Needed: 20,000 a year of the partition between two SFP+ module bays in a shielded cage. It must also earth the modules' sides and hold a spring at the back. With x from the mouth, y from the middle and z up, the space between bays is 1.5 wide. The floor is 0.3 thick with its top at z 0.25, and the roof, 0.25 thick, starts at z 9.2. Roof slots 1.6 x 0.35 lie at y ±0.625, x 11.4, 23 and 43.9; the floor, which ends at x 36.5, has slots 1.7 x 0.35 at x 3 for both y, and over the board's holes at x 15.5, 24 and 32. At the mouth, foil hooks hang down to about z 9.0. The back wall's inner face is at x 48.55, and the spring's 0.25 thick base stands against it from z 0.9 up. The circuit board meets z 0 at x 48.8 and falls away 1.5° towards the mouth. Its 1.05 holes are at x 15.5 and 32 for y -0.625, and at x 24 and 44 for y 0.625. Modules are 13.55 wide in 14 wide bays. Solder is ruled out.

One nickel silver strip, 0.25 thick, is stamped and folded double at the mouth. Its two walls fill the 1.5 gap, and modules meet a smooth fold that stops 0.4 under the roof to clear the foil.

Each wall has two fingers cut from it, 2.2 wide, standing about 0.44 into the bay. A centred module leaves 0.225 at its side, so a finger bends about 0.22. Over the 7.7 from its root to its crest that gives 3 x 130,000 x 0.00286 x 0.22 / 7.7³ = 0.54 N, enough to wipe and little to drag.

Six tabs pass through the roof and stand 0.15 proud for welding; two more end flush with the floor's underside. Four needle-eye legs reach down to the sloping board and press into its holes.

At the back the walls stop at x 48.25, just ahead of the spring's base. Below it a toe runs on to x 48.5, so the spring rests on the toe and cannot fall or tip forward.

The part in CadQuery (millimetres):

```python
"""Cage divider. One strip folded at the mouth into two walls, each with two fingers that press on its module."""

from math import radians, tan
import cadquery as cq

BAY_W, BAY_H, CAGE_L, BAY_PITCH = 14, 8.95, 48.8, 15.5
STRIP_T = 0.25
STRIP_R = 0.25
SLIT = 0.3
TILT = 1.5
CAGE_H = BAY_H + 2 * STRIP_T
LEAF_Y = (BAY_PITCH - BAY_W - STRIP_T) / 2
DIVIDER_LEGS = {-LEAF_Y: (15.5, 32), LEAF_Y: (24, 44)}
LEG_NECK = 0.95
LEG_W = 1.2
LEG_L = 2.2
EYE_W = 0.5
EYE_L = 1.3
TABS_X, TAB_L, TAB_PROUD = (11.4, 23, 43.9), 1.5, 0.15
LANCES_Z, LANCE_W, LANCE_X, LANCE_L, LANCE_IN = (2.9, 6.5), 2.2, 1.6, 7.5, 0.45  # the divider's fingers, 0.5 N each
FLOOR_T = 0.3
FLOOR_TAB_X = 3
PLAY = 0.05
FLOOR_Z = STRIP_T - FLOOR_T
KICK_T = 0.25
KICK_BASE_Z = 0.9
HOOK_H = 0.4


def lift(x):
    """How high the tilted cage stands over the board, x behind its mouth."""
    return (CAGE_L - x) * tan(radians(TILT))


def strip(points, t, r):
    """Section of a strip t thick along the corners of its middle line, bent at inside radius r."""
    points = [cq.Vector(*p) for p in points]
    runs = [(b - a).normalized() for a, b in zip(points, points[1:])]
    right, left = [], []
    for p, d0, d1 in zip(points, runs[:1] + runs, runs + runs[-1:]):
        d = (d0 + d1) * (t / 2 / (1 + d0.dot(d1)))
        turn = d0.x * d1.y - d0.y * d1.x
        r_left, r_right = (r, r + t) if turn > 0 else (r + t, r) if turn < 0 else (0, 0)
        left.append((p.x - d.y, p.y + d.x, r_left))
        right.append((p.x + d.y, p.y - d.x, r_right))
    return rounded(right + left[::-1])


def span(u0, u1, v0, v1, y):
    """A rectangle of the wall at y, by its edges."""
    return cq.Workplane(origin=((u0 + u1) / 2, y, (v0 + v1) / 2)).box(u1 - u0, STRIP_T, v1 - v0)


def rounded(corners):
    """A face from corners (u, v, radius)."""
    points = [c[:2] for c in corners]
    face = cq.Sketch().polygon(points + points[:1])
    for u, v, r in corners:
        if r:
            face = face.reset().vertices(cq.selectors.NearestToPointSelector((u, v, 0))).fillet(r)
    return face.reset()


def leg():
    """Needle-eye press-fit leg that hangs from the face of the board."""
    half = [(LEG_NECK / 2, STRIP_T, 0), (LEG_NECK / 2, 0, 0), (LEG_W / 2, -0.35, 0.5), (LEG_W / 2, -1.35, 0.5), (0.2, -LEG_L, 0.15)]
    face = rounded([(-u, v, r) for u, v, r in half] + half[::-1])
    return face.push([(0, -0.85)]).slot(EYE_L - EYE_W, EYE_W, angle=90, mode="s").reset()


t, top, nose, rear = STRIP_T, CAGE_H - STRIP_T, 1, CAGE_L - STRIP_T - PLAY
crest, tip = LANCE_X + LANCE_L, LANCE_X + LANCE_L + 1

fold = strip([(nose, -LEAF_Y), (t / 2, -LEAF_Y), (t / 2, LEAF_Y), (nose, LEAF_Y)], t, STRIP_R)
divider = cq.Workplane(origin=(0, 0, t)).placeSketch(fold).extrude(BAY_H - HOOK_H)

for side, (y, xs) in zip((-1, 1), DIVIDER_LEGS.items()):
    wall = span(nose, rear - KICK_T, t, top, y)
    wall = wall.union(span(nose, rear, t, KICK_BASE_Z - PLAY, y))  # the toe carries the kick-out spring
    for x in TABS_X:
        wall = wall.union(span(x - TAB_L / 2, x + TAB_L / 2, top, CAGE_H + TAB_PROUD, y))
    wall = wall.union(span(FLOOR_TAB_X - TAB_L / 2, FLOOR_TAB_X + TAB_L / 2, FLOOR_Z, t, y))

    for x in xs:
        # the face of the board, in the plane of the wall
        board = cq.Workplane("XZ", origin=(CAGE_L, y, 0)).transformed(rotate=(0, 0, TILT)).center(x - CAGE_L, 0)
        wall = wall.union(board.moveTo(0, lift(0) / 2).rect(TAB_L, lift(0)).extrude(t / 2, both=True))
        wall = wall.union(board.placeSketch(leg()).extrude(t / 2, both=True))

    for z in LANCES_Z:
        wall = wall.cut(span(LANCE_X - SLIT, tip + SLIT, z - LANCE_W / 2 - SLIT, z + LANCE_W / 2 + SLIT, y))
    divider = divider.union(wall)

    lance = strip([(LANCE_X - SLIT, y), (LANCE_X, y), (crest, y + side * LANCE_IN), (tip, y + side * 2 * PLAY)], t, 2 * t)
    for z in LANCES_Z:
        divider = divider.union(cq.Workplane(origin=(0, 0, z)).placeSketch(lance).extrude(LANCE_W / 2, both=True))

result = divider
```
